Knee axle for a powered walking leg. The shank's two cheeks straddle the thigh and turn on this axle.

Along the axis, from the inner cheek's outer face:
- 0 to 10 mm: inner cheek, and 50 to 56 mm: outer cheek. Each holds a bronze bush, 6 mm long, for a 12 mm axle, with a 2 mm flange toward the thigh.
- 12.5 to 47.5 mm: thigh end with a reamed 12 mm bore. An M8 screw from behind clamps the axle there.
- Axial play of about 2 mm, so that the cheeks are never pinched.
- Load: 5 kN across the axis, together with 100 N m that tilts the shank sideways.
- It goes in from the inner side and must be removable.
- 400 a year.

Half of the 5 kN lands on each cheek, and the tilting moment adds 100,000 / 46 = 2.2 kN to one of them: 4.7 kN in all. It acts about 5.5 mm from the thigh, so at the far end, which is hollow for its thread, the pin bends to 4,700 × 5.5 / 134 = 193 MPa. C45 carries that.

The pin is turned to 11.95 mm, which slides into the reamed bore and runs in the bushes. As the thigh clamps it, wear goes to the bronze.

A head of 18 mm diameter, 8 mm thick, keeps it from passing through. The far end has an M8 thread, 14 mm deep, for a screw and washer, so the pin comes out with a hexagon key. The shank is 58 mm long over 56 mm of cheeks and thigh: the washer tightens against the pin's own end and leaves the 2 mm of play. Black oxide adds almost nothing to the fit.

The part in CadQuery (millimetres):

```python
"""Knee pin. z = 0 is the underside of its head, 1 mm short of the inner cheek's outer face, and z runs toward the outer cheek."""

import cadquery as cq

PITCH = {3: 0.5, 4: 0.7, 5: 0.8, 6: 1, 8: 1.25, 12: 1.75, 16: 2}
LEAD_IN = 0.5
SHANK_TUBE_W = 40
KNEE_PIN_D, KNEE_HEAD_D, KNEE_HEAD_H, KNEE_THREAD = 12, 18, 8, 14
KNEE_THREAD_D = 8
PIN_PLAY = 0.1
OUTER_CHEEK_T = 6
INNER_CHEEK_T = 10
KNEE_W = SHANK_TUBE_W + OUTER_CHEEK_T + INNER_CHEEK_T
KNEE_PIN_LENGTH = KNEE_W + 2  # its head and washer never clamp the cheeks


def knee_pin_profile():
    """Half of the pin's section, from corners (radius, z)."""
    d, e = KNEE_PIN_D - PIN_PLAY / 2, LEAD_IN
    corners = [(0, -KNEE_HEAD_H), (KNEE_HEAD_D - 2 * e, -KNEE_HEAD_H), (KNEE_HEAD_D, e - KNEE_HEAD_H), (KNEE_HEAD_D, 0), (d, 0),
               (d, KNEE_PIN_LENGTH - e), (d - 2 * e, KNEE_PIN_LENGTH), (0, KNEE_PIN_LENGTH)]
    return [(d / 2, z) for d, z in corners]


pin = cq.Workplane("XZ").polyline(knee_pin_profile()).close().revolve(360, (0, 0, 0), (0, 1, 0))

# Threads stand at their major diameter, and the tap drill goes three pitches deeper
pitch = PITCH[KNEE_THREAD_D]
tap_drill_d = round(KNEE_THREAD_D - pitch + 0.01, 1)
pin = pin.faces(">Z").workplane(origin=(0, 0, 0)).hole(KNEE_THREAD_D, KNEE_THREAD)
pin = pin.faces(">Z").workplane(origin=(0, 0, 0)).hole(tap_drill_d, KNEE_THREAD + 3 * pitch)

result = pin
```
